The most heavily loaded pinion of a small servo drives its output wheel. Heights are measured downward from the face of a fixed bush above it, 3.6 across, in mm.

- Output wheel: 31 teeth, module 0.4, 25°, shifted −0.5, tip 12.8, axis 9.0 away, from 3.25 to 6.25 down. The pinion has 14 teeth.
- An aluminium wheel 2.6 thick, from 0.15 to 2.75 down, drives the pinion and is to be fixed to it.
- Bearing: a bronze sleeve with a 2.52 shank and, at the upper end, a flange 3.1 across and 0.3 thick.
- Another gear on the same axis begins 6.3 down.
- A turning crown, 6.3 across, stands 6.75 from the axis.
- At stall the output wheel delivers 0.44 N·m; the pinion turns at up to 225 rpm, greased.
- Yearly need: 50,000.

At stall the teeth take 0.44 / 0.0062 = 71 N, so the pinion is steel: 42CrMo4, heat-treated as bought, which keeps the bore true because nothing is hardened afterwards. It is turned, reamed and hobbed in one run along its length.

The teeth are shifted out by half a module, which thickens their roots, and topped to 6.68 mm. That leaves 0.26 mm to the crown beside them. Full teeth run for 3.5 mm, less a 0.1 mm chamfer at the lower end. They start 0.5 mm above the output wheel and end level with its underside, so 2.9 of its 3 mm meet full teeth.

The upper 2.7 mm is reduced to 5.8 mm diameter. These shortened teeth press into the driving wheel, and its face seats on the step. The pinion's end stands 0.1 mm above the wheel, so that its chamfer stays out of the press fit and the wheel is gripped over its full thickness. The aluminium can't touch the 3.6 mm bush, as it lies outside the pinion's 5 mm root circle.

The 2.5 mm bore grips the sleeve by 0.02 mm and leaves 1.25 mm under the roots. A counterbore of 3.2 × 0.3 mm sinks the flange flush.

The part in CadQuery (millimetres):

```python
"""Third pinion. The origin lies in its upper end, 0.05 below the bush's face, and z runs downward. The constants for heights (_Z, _TOP) count upward from the servo's floor."""

import math
import cadquery as cq

PLAY = 0.05  # a side, between the sleeve's flange and its counterbore
STAGES = [(0.3, 7, 40, 0.8), (0.3, 9, 36, 1.0), (0.3, 9, 36, 2.6), (0.4, 14, 31, 3.0)]
PRESSURE_ANGLES = [25, 20, 25, 25]
SHIFT = 0.5
TOPPINGS = [0.15, 0.1, 0.15, 0.15]
FACES = [stage[3] for stage in STAGES]
PINION_D = [m * (pinion + 2 + 2 * SHIFT - 2 * topping) for (m, pinion, _, _), topping in zip(STAGES, TOPPINGS)]
SLEEVE_D, SLEEVE_FLANGE_D, SLEEVE_FLANGE_T = 2.5, 3.1, 0.3  # the third pinion's bronze sleeve is pressed in up to its flange
BUSH_FLANGE_T = 0.2
DECK_BUSH_Z = 16.5
END_PLAY, GEAR_GAP, TOOTH_EDGE = 0.05, 0.45, 0.1
WHEEL_Z = [DECK_BUSH_Z + BUSH_FLANGE_T + END_PLAY]  # undersides of the wheels
WHEEL_Z.append(WHEEL_Z[0] + FACES[0] + GEAR_GAP)
THIRD_Z = WHEEL_Z[1] + FACES[1] + GEAR_GAP
GEAR_TOP = THIRD_Z + FACES[3]
WHEEL_Z.append(GEAR_TOP + GEAR_GAP + END_PLAY)
TRAIN_TOP = WHEEL_Z[2] + FACES[2] + TOOTH_EDGE  # the pinions' ends take the thrust, clear of the third wheel


def polar(r, angle):
    return (r * math.cos(angle), r * math.sin(angle))


def flank(stage, teeth, shift, tip_d):
    """One involute flank from root to tip, as (radius, angle from the tooth's middle), radial below the base circle."""
    module, alpha = STAGES[stage][0], math.radians(PRESSURE_ANGLES[stage])
    base, root = module * teeth / 2 * math.cos(alpha), module * (teeth / 2 - 1.25 + shift)
    half = (math.pi / 2 + 2 * shift * math.tan(alpha)) / teeth + math.tan(alpha) - alpha
    points = [(root, half)]
    for r in (base, base + 0.4 * (tip_d / 2 - base), tip_d / 2):
        roll = math.acos(base / r)
        points.append((r, half - math.tan(roll) + roll))
    return points


def toothed(teeth, side):
    """The outline of a gear with the given flank, a tooth on +x."""
    pitch = 2 * math.pi / teeth
    gear = cq.Workplane("XY").moveTo(*polar(side[0][0], -side[0][1]))
    for k in range(teeth):
        at = k * pitch
        rising, falling = ([polar(r, at + way * a) for r, a in side] for way in (-1, 1))
        gear = (
            gear.lineTo(*rising[1])
            .threePointArc(rising[2], rising[3])
            .threePointArc(polar(side[-1][0], at), falling[3])
            .threePointArc(falling[2], falling[1])
            .lineTo(*falling[0])
            .threePointArc(polar(side[0][0], at + pitch / 2), polar(side[0][0], at + pitch - side[0][1]))
        )
    return gear.close()


length, spigot_d, spigot_l = TRAIN_TOP - THIRD_Z, 5.8, FACES[2] + TOOTH_EDGE
r, bore_r, e = PINION_D[3] / 2, SLEEVE_D / 2, TOOTH_EDGE
flange_r = SLEEVE_FLANGE_D / 2 + PLAY
teeth = STAGES[3][1]

# The blank's half section, from the spigot's end at z = 0 to the free end, with the bore and the flange's counterbore
blank = (
    cq.Workplane("XZ")
    .polyline([
        (bore_r, SLEEVE_FLANGE_T),
        (flange_r, SLEEVE_FLANGE_T),
        (flange_r, 0),
        (spigot_d / 2 - e, 0),
        (spigot_d / 2, e),
        (spigot_d / 2, spigot_l),
        (r, spigot_l),
        (r, length - e),
        (r - e, length),
        (bore_r + e, length),
        (bore_r, length - e),
    ])
    .close()
    .revolve(360, (0, 0, 0), (0, 1, 0))
)

gear = toothed(teeth, flank(3, teeth, SHIFT, PINION_D[3] + 0.01)).extrude(length, both=True)

result = blank.intersect(gear)
```
